The body cover of a warehouse robot is a thin ABS wall, 4 mm thick, bent round the robot and open at the rear over 280 mm. It needs an upper edge that keeps it in shape and carries the lights. Origin at the robot's middle, mm:

- Wall outline: 600 wide, 864 long, ends bowed R1250, corners R80. The finished top is at z 309.
- No joint may show as a step, and no screw may show in the wall.
- Four corner lights and the trim between them stand on top, 6 in from the outline and at least 14 wide.
- Light screws: M3, at (±287, ±295) and (±180, ±406), into inserts for 4 mm holes.
- The drive wheels lift out upward through the middle; they reach x ±261.
- Make 300 a year.

What the wall lacks is stiffness across its rear gap, so the rim is one closed ring. It bridges the gap and holds both ends of the wall on the outline.

I rout it from 4 mm ABS sheet, which cements to the ABS wall without screws. The ring is 24 wide. That carries lights that reach 20 in from the outline, and leaves the opening's sides at x ±276, 15 clear of the wheels.

Underneath, a rebate 4.3 wide and 2 deep takes the top of the wall. It locates the wall all round, with 0.3 of play for cement, and a 1 mm chamfer leads it in. Outside only a 2 mm edge remains, dressed flush with the wall.

Eight 4 mm holes take the M3 inserts. They lie 13 in from the outline, which leaves 6.7 of plastic to the rebate and 9 to the inner edge. Cutting such a ring wastes the sheet's middle, which I accept at 300 a year.

CAD program (build123d, mm):

```python
"""Shell rim. z = 0 is its underside, which lies at z 305 on the robot."""

import math
from build123d import *

HALF_W, HALF_L, BOW_R, CORNER_R = 300, 432, 1250, 80
WALL = 4
BAND_IN, BAND_W, LIGHT_X, LIGHT_Y = 6, 14, 155, 270
RIM_IN = 24
REBATE_H, REBATE_PLAY, REBATE_LEAD = 2, 0.3, 1  # the wall stands in the rim's rebate, cemented and dressed flush
SIDES = (1, -1)


def sin(a):
    return math.sin(math.radians(a))


def cos(a):
    return math.cos(math.radians(a))


BOW_ANGLE = math.degrees(math.asin((HALF_W - CORNER_R) / (BOW_R - CORNER_R)))
CORNER_Y = HALF_L - BOW_R + (BOW_R - CORNER_R) * cos(BOW_ANGLE)


def plan(inset=0):
    """The body's outline from above, drawn in by inset."""
    r = CORNER_R - inset
    x, y = HALF_W - CORNER_R + r * sin(BOW_ANGLE), CORNER_Y + r * cos(BOW_ANGLE)
    with BuildSketch(mode=Mode.PRIVATE) as sketch:
        with BuildLine():
            for s in SIDES:
                Line((s * (HALF_W - inset), -s * CORNER_Y), (s * (HALF_W - inset), s * CORNER_Y))
                RadiusArc((s * (HALF_W - inset), s * CORNER_Y), (s * x, s * y), -r)
                ThreePointArc((s * x, s * y), (0, s * (HALF_L - inset)), (-s * x, s * y))
                RadiusArc((-s * x, s * y), (-s * (HALF_W - inset), s * CORNER_Y), -r)
        make_face()
    return sketch.sketch


def circles(spots, d):
    return [Pos(x, y) * Face(Wire.make_circle(d / 2)) for x, y in spots]


QUARTERS = [(1, -1), (-1, -1), (1, 1), (-1, 1)]
LIGHT_SCREWS = [(HALF_W - BAND_IN - BAND_W / 2, LIGHT_Y + 25), (LIGHT_X + 25, HALF_L - BOW_R + math.sqrt((BOW_R - BAND_IN - BAND_W / 2) ** 2 - (LIGHT_X + 25) ** 2))]
RIM_INSERTS = [(i * x, j * y) for i, j in QUARTERS for x, y in LIGHT_SCREWS]

with BuildPart() as rim:
    extrude(Pos(Z=REBATE_H) * plan(), amount=WALL - REBATE_H)
    extrude(plan(WALL + REBATE_PLAY), amount=WALL)
    chamfer(rim.edges().group_by(Axis.Z)[0], REBATE_LEAD)
    with BuildSketch():
        add(plan(RIM_IN))
        add(circles(RIM_INSERTS, 4))
    extrude(amount=WALL, mode=Mode.SUBTRACT)

result = rim.part
```
